The rotor of a 4,500 rpm servo motor must be balanced by taking metal away, but neither its magnets nor its laminated core may be drilled. Give it a ring at each end for that purpose: two a motor, 2,400 a year.

Take the core's end face as datum. The steel shaft's seat is 36.04 mm across. In front of the core, a shaft collar 40 mm across begins 6 mm from the datum, and the ring fills that space. Behind the core, the seat runs on for 9 mm.

Magnets lie on the core between 59 and 66 mm across. They end about half a millimetre short of the datum, and the ring should keep them from creeping out. It must not carry their field from pole to pole. The stator's bore is 68 mm.

The rotor reaches 100 °C, and the ring must still be tight on the shaft then.

The ring touches the ends of the magnets' field, so steel is out: it would short the poles. Brass C360 is non-magnetic, heavy enough to give balancing metal, and drills cleanly.

Brass grows more than the steel shaft, by about 0.026 mm on this bore from 20 to 100 °C. I bore the ring to 35.97 mm, which gives 0.07 mm of grip cold and still about 0.04 hot. No key or screw is needed.

It is 6 mm thick, the full space in front of the core, and weighs about 107 g. At 63 mm across it covers the inner 1.5 mm of the magnets' ends and so stops them, yet stays 2.5 mm clear of the stator's bore.

Turning from hollow bar wastes little metal. All edges have a 0.5 mm bevel, which also leads the ring on to its seat. Both ends take the same ring.

CAD program (build123d, mm):

```python
"""Balance ring."""

import math
from build123d import *

LEAD_IN = 0.5
BALANCE_D, BALANCE_BORE, BALANCE_T = 63, 35.97, 6  # brass grows more than the shaft: still 0.04 tight at 100 C


def outline(points, plane=Plane.XY):
    """A closed outline through (x, y), or (x, y, radius) where the corner is rounded."""
    with BuildSketch(plane) as sketch:
        Polygon(*[p[:2] for p in points], align=None)
        for radius in {p[2] for p in points if len(p) > 2}:
            corners = [p[:2] for p in points if p[2:] == (radius,)]
            fillet([v for v in sketch.vertices() if any(math.dist((v.X, v.Y), c) < 1e-4 for c in corners)], radius)
    return sketch.sketch


def section(points):
    """Half a section in radius and z, to be revolved."""
    return outline(points, Plane.XZ)


def chamfered_tube(inner, outer, length, edge=LEAD_IN):
    r, R, z = inner / 2, outer / 2, length
    return section([(r + edge, 0), (R - edge, 0), (R, edge), (R, z - edge), (R - edge, z), (r + edge, z), (r, z - edge), (r, edge)])


with BuildPart() as ring:
    revolve(chamfered_tube(BALANCE_BORE, BALANCE_D, BALANCE_T), Axis.Z)

result = ring.part
```
